Two front castors of a vehicle share one rocking member, so that both stay on an uneven floor. Design its upper, load-spreading piece. Datum: midway between the castors, at the top of their plates.
- Castors: swivels 154.5 mm either side; plates 85 mm across the vehicle by 100 mm along it, four M8 at 60 by 80 mm.
- A pivot web, 15.9 mm thick and 150 mm long, joins it from below on the cross line.
- A fixed pivot block rises past it, from 15 mm behind the cross line, reaching 39 mm to one side and 21 mm to the other.
- It rocks 2.5° each way about an axis 25 mm below; the chassis is 25.4 mm above the datum.
- 16 mm plungers rest on its top, 170 mm out and 25 mm behind the line.
- Load: 710 N at each castor in braking, up to 30 mm off the swivel; 1,470 N between plunger and castor when parked.
- 60 a year.

The two castor plates fix the ends and the pivot block fixes the middle; the outline connects them. It is laser cut from 9.53 mm S235, 395 mm long. Each end is 102 mm wide, enough to back the whole castor plate.

Beside the block the beam narrows to 26 mm over a length of 90 mm, which leaves 2 mm to the block's face. It widens again to full width 105 mm from the middle.

The worst bending in the bare plate is where the web stops, 75 mm out. There 710 N x 109.5 mm = 78 N m acts on a section 64 mm wide: 80 MPa, about a third of yield.

The eight M8 holes are countersunk, so the top stays flat under the plungers. At 2.5° the tips rise 8.6 mm, and with the plate's thickness still clear the chassis by 7 mm.

CAD program (CadQuery, mm):

```python
"""Cross beam. About the middle between the front castors, whose plates lie under its ends."""

import cadquery as cq

LUG_T = 9.53
CLEAR = {3: 3.4, 4: 4.5, 5: 5.5, 6: 6.6, 8: 9, 10: 11}  # ISO 273 clearance holes
CASTOR_HX = 80
CASTOR_HY = 60
SINK_D = 18
GEAR_X = 162
SWING_T = 15
SWING_X = GEAR_X - SWING_T / 2
CASTOR_X = SWING_X
CASTOR_PITCH = (CASTOR_HY, CASTOR_HX)
SEAT = (86, 102)
SEAT_T = LUG_T
SEAT_R = 6
BEAM_WAIST, BEAM_TAPER = (90, 26), 105  # the cross beam is narrow beside its pivot block, and full width from this far out
SIDES = (1, -1)


def grid(across, along):
    return [(i * across / 2, j * along / 2) for i in SIDES for j in SIDES]


(waist, neck), tip, wide = (size / 2 for size in BEAM_WAIST), CASTOR_X + SEAT[0] / 2, SEAT[1] / 2
edge = [(tip, wide), (BEAM_TAPER, wide), (waist, neck), (-waist, neck), (-BEAM_TAPER, wide), (-tip, wide)]
beam = (
    cq.Workplane("XY")
    .polyline(edge + [(-x, -y) for x, y in edge])
    .close()
    .extrude(SEAT_T)
    .edges("|Z")
    .fillet(SEAT_R)
    .faces(">Z")
    .workplane(origin=(0, 0, SEAT_T))
    .pushPoints([(s * CASTOR_X + x, y) for s in SIDES for x, y in grid(*CASTOR_PITCH)])
    .cskHole(CLEAR[8], SINK_D, 90)
)

result = beam
```
